This post carries the left end of a gantry's beam above its drive deck. Datum: deck's top, middle of the post's foot; x toward the table, y rearward.

- Deck: x −68 to 58, with M6 screws from below at x −44, 0 and 44, y 0.
- Beam: front face at y 10, axis at z 198, top at z 238. M6 screws come through it from behind at x ±35, z 175 and 198.
- A sheet cap on the beam's end rises 6 mm above the beam and reaches in to x 4. The post should back it, so that no gap shows.
- Motor cover on the front: M4 screws pass through from behind at x −44 and 36, z 40.
- Cable gland M16 x 1.5 at x −27, z 18.
- The motor's back is at y −30.8.

Braking pushes the beam's axis fore and aft with 125 N; it may give 0.1 mm. 500 a year.

Stiffness decides the thickness. As a cantilever 116 mm wide and 20 thick, the post bends 125 × 198³ / (3 × 69,000 × 77,300) = 0.06 mm at the beam's axis. At 10 mm it would bend eight times as far, about half a millimetre.

Twenty millimetres also leaves 7 mm of metal on each side of the M6 threads in the foot, which are 17 mm deep. The beam's four threads are 12 mm deep, in the rear face.

The top is level with the beam at z 238 on the table's side. On the outer side, as far in as x 6, it rises to z 244 and so backs the cap. A slope joins the two levels, with a 6 mm radius at its foot that suits the cutter.

Two 4.5 mm holes pass the cover's screws, and an M16 x 1.5 thread takes the gland. The post is milled from 6061-T6 plate, which keeps the gantry light.

CAD program (OpenSCAD, mm):

```openscad
// Left upright.

$fn = 96;

CLEAR = 4.5;  // clearance hole, M4
PITCH = 1;  // M6
BAR_H = 80;
CHEEK_T = 10;
GLAND_D = 16;
DECK_Z = 922;
DECK_TOP = DECK_Z + CHEEK_T;
POST_X = 766;
POST_W = 116;
POST_T = 20;
POST_STEP = 64;
POST_RISE = 6;
POST_SCREWS = [-44, 0, 44];
BEAM_Z = 1130;
BEAM_TOP = BEAM_Z + BAR_H / 2;
BEAM_BOLTS = [for (x = [-35, 35], z = [-23, 0]) [x, z]];  // x from the upright's middle, z from the beam's axis
HOOD_X = 770;
HOOD_SCREWS = [-40, 40];
HOOD_SCREW_Z = 40;
LEFT_CABLE_AT = [-793, 18];
eps = 0.01;

// A hole that goes in against the z axis.
module hole(d, depth) {
    translate([0, 0, -depth])
        cylinder(d = d, h = depth + eps);
}

// Blind thread; the core hole goes three pitches further.
module tapped(d, depth) {
    hole(d, depth);
    hole(d - PITCH, depth + 3 * PITCH);
}

// Places children on the rear face, with z pointing to the rear.
module on_rear(x, z) {
    translate([x, POST_T / 2, z])
        rotate([-90, 0, 0])
            children();
}

module right_upright() {
    high = BEAM_TOP - DECK_TOP;
    half = POST_W / 2;
    shape = [
        [-half, 0],
        [half, 0],
        [half, high + POST_RISE],
        [half - POST_STEP, high + POST_RISE],
        [half - POST_STEP - POST_RISE, high],
        [-half, high]
    ];

    difference() {
        rotate([90, 0, 0])
            linear_extrude(POST_T, center = true)
                offset(r = -6) offset(delta = 6)  // the cutter's radius
                    polygon(shape);

        for (x = POST_SCREWS)
            translate([x, 0, 0])
                rotate([180, 0, 0])
                    tapped(6, 17);

        for (p = BEAM_BOLTS)
            on_rear(p[0], BEAM_Z + p[1] - DECK_TOP)
                tapped(6, 12);

        for (x = HOOD_SCREWS)
            on_rear(HOOD_X - POST_X + x, HOOD_SCREW_Z)
                hole(CLEAR, POST_T + eps);
    }
}

difference() {
    mirror([1, 0, 0])
        right_upright();

    on_rear(LEFT_CABLE_AT[0] + POST_X, LEFT_CABLE_AT[1])
        hole(GLAND_D, POST_T + eps);
}
```
